- Insulates the two coils that share a stator slot from its steel; 480,000 a year.
- Slot, measured from the motor's axis along the slot's middle: 11.6 mm wide at 42, 18.1 mm wide at 54.1, its bottom peaking at 56.5. Inner corners have a radius of 0.6 mm.
- The mouth toward the bore is 3.5 mm wide and must stay open while a needle winds the coils.
- The stack is 112 mm long. End turns begin 3 mm beyond each of its faces.
- A flat wedge, 10.2 mm wide and 0.5 mm thick, later closes the mouth from inside and must overlap the insulation.
- Winding at 182 V from a switching amplifier, class F heat, then impregnated with resin.
- At least 2.5 mm of creepage from wire to steel.

The wire needs an unbroken skin over the whole slot wall, as thin as possible because it takes room from copper. I use 0.3 mm laminate, polyester film between aramid papers for class F. It is cut on a steel-rule die and folded hot over a form, since cold film would spring back.

The liner is 117 mm long and stands 2.5 mm out at each end, below the end turns. The path from wire to steel runs over the 0.3 mm edge and down those 2.5 mm, 2.8 mm in all.

Its outer bend radius is 0.7 mm, so it seats in the slot's 0.6 mm corners without riding on them. Two lips turn in under the tooth tips and leave 4 mm open, clear of the 3.5 mm mouth. The wedge then laps each lip by about 3 mm.

CAD program (build123d, mm):

```python
"""Slot liner. Folded to lie against the whole wall of a slot."""

from math import cos, radians, tan
from build123d import *

STACK_LEN = 112  # gauged under pressure to +-0.25, by a sheet more or less
TEETH = 12
TOOTH_W = 10.5
HALF_PITCH = 180 / TEETH
SLOT_TOP, SLOT_BOTTOM = 42, 54.6  # from the axis: along the slot's middle, and along the tooth
LINER_T, LINER_BEND, LINER_CUFF = 0.3, 0.4, 2.5  # the cuff stands out of the stack: 2.8 of creepage from wire to steel
LINER_MOUTH = 4


def slope(angle):
    return tan(radians(angle))


def turned_by(point, angle):
    return tuple(Vector(*point).rotate(Axis.Z, angle))[:2]


def slot_half_width(r):
    """From the middle of a slot to the flank of its tooth."""
    return r * slope(HALF_PITCH) - TOOTH_W / 2 / cos(radians(HALF_PITCH))


def slot_wall(mouth):
    """Round a slot that lies along +x, from one side of its mouth to the other. Each half of its bottom is square to a tooth."""
    side = [(SLOT_TOP, mouth / 2), (SLOT_TOP, slot_half_width(SLOT_TOP)), turned_by((SLOT_BOTTOM, -TOOTH_W / 2), HALF_PITCH)]
    return [*[(x, -y) for x, y in side], (SLOT_BOTTOM / cos(radians(HALF_PITCH)), 0), *side[::-1]]


LINER_LEN = STACK_LEN + 2 * LINER_CUFF

with BuildPart() as liner:
    with BuildSketch():
        with BuildLine():
            FilletPolyline(*slot_wall(LINER_MOUTH), radius=LINER_BEND + LINER_T)
            offset(amount=LINER_T, side=Side.LEFT)
        make_face()
    extrude(amount=LINER_LEN)

result = liner.part
```
